A balance that resolves half a milligram works in the head of an instrument, beside a warm screen and power electronics. It needs a cover against moving air.

Positions from the balance's hook axis, y to the rear, and the top of the flat shelf that it stands on:

- The balance fills x ±27, y -36 to 135, up to a height of 55 mm; its beam moves by less than 1 mm.
- The shelf has M3 threads at (±39, -25) and (±39, 115).
- Leads leave at the rear on the centre line, in a bundle 16 mm wide and 4 mm high.
- There is a strong magnet inside.
- The cover comes off upward for adjustment and for locking the balance.
- The press brake's inside radius equals the sheet thickness. 200 a year.

Still air matters here, not strength, so 1 mm aluminium 5052 is enough. It bends without cracking at a radius of one thickness, the magnet doesn't attract it, and it spreads local warmth.

The hood is one laser-cut blank folded into a box 64 mm wide, 58 mm high and 192 mm long. That leaves 2 mm over the balance, 4 mm at each side and at least 7 mm at the ends. Feet 12 mm wide along both sides take the four screws from above, in 4.5 mm holes.

The end walls fold down from the top and reach across to within 0.5 mm of the sides, so the corners need no welding. Small reliefs stay open at the upper corners. A rounded notch at the rear, 24 mm wide and 6 mm high, passes the leads, and the hood lifts off without unplugging them.

The part in CadQuery (millimetres):

```python
"""Cell hood. Shuts the balance off from the warm air of screen and supply"""

import cadquery as cq

BRIGHT = 1
GAP = 0.5
CLEAR = {2: 2.4, 3: 3.4, 4: 4.5, 8: 9, 10: 10.5}
HOOD_HALF, HOOD_H, HOOD_Y, HOOD_FOOT = 32, 58, (-44, 148), 12
HOOD_SCREWS = [(s * (HOOD_HALF + 7), y) for s in (-1, 1) for y in (-25, 115)]

(front, rear), bend = HOOD_Y, 2 * BRIGHT
foot = HOOD_HALF + HOOD_FOOT
length = rear - front

# roof, side walls and feet, bent from one sheet
hood = (
    cq.Workplane("XZ", origin=(0, rear, 0))
    .moveTo(0, HOOD_H)
    .lineTo(HOOD_HALF - bend, HOOD_H)
    .tangentArcPoint((HOOD_HALF, HOOD_H - bend), relative=False)
    .lineTo(HOOD_HALF, bend)
    .tangentArcPoint((HOOD_HALF + BRIGHT, BRIGHT), relative=False)
    .lineTo(foot, BRIGHT)
    .lineTo(foot, 0)
    .lineTo(HOOD_HALF + BRIGHT, 0)
    .tangentArcPoint((HOOD_HALF - BRIGHT, bend), relative=False)
    .lineTo(HOOD_HALF - BRIGHT, HOOD_H - bend)
    .tangentArcPoint((HOOD_HALF - bend, HOOD_H - BRIGHT), relative=False)
    .lineTo(0, HOOD_H - BRIGHT)
    .mirrorY()
    .extrude(length)
)

# bend reliefs
reliefs = (
    cq.Workplane("XY", origin=(0, 0, HOOD_H))
    .pushPoints([(0, front), (0, rear)])
    .rect(2 * HOOD_HALF, 2 * (bend + BRIGHT))
    .extrude(-bend - BRIGHT)
)
hood = hood.cut(reliefs)

# front and rear, bent down from the roof
ends = (
    cq.Workplane("YZ", origin=(0, (front + rear) / 2, 0))
    .moveTo(0, HOOD_H)
    .lineTo(length / 2 - bend, HOOD_H)
    .tangentArcPoint((length / 2, HOOD_H - bend), relative=False)
    .lineTo(length / 2, GAP)
    .lineTo(length / 2 - BRIGHT, GAP)
    .lineTo(length / 2 - BRIGHT, HOOD_H - bend)
    .tangentArcPoint((length / 2 - bend, HOOD_H - BRIGHT), relative=False)
    .lineTo(0, HOOD_H - BRIGHT)
    .mirrorY()
    .extrude(HOOD_HALF - bend - BRIGHT, both=True)
)
hood = hood.union(ends)

# the ends reach across to the walls
for y in (front, rear - BRIGHT):
    panel = cq.Workplane("XY", origin=(0, y, GAP)).box(
        2 * (HOOD_HALF - BRIGHT - GAP),
        BRIGHT,
        HOOD_H - bend - BRIGHT - GAP,
        centered=(True, False, False),
    )
    hood = hood.union(panel)

# for the leads
hood = hood.cut(cq.Workplane("XZ", origin=(0, rear, 0)).slot2D(24, 12).extrude(BRIGHT))

screws = cq.Workplane("XY").pushPoints(HOOD_SCREWS).circle(CLEAR[4] / 2).extrude(BRIGHT)
result = hood.cut(screws)
```
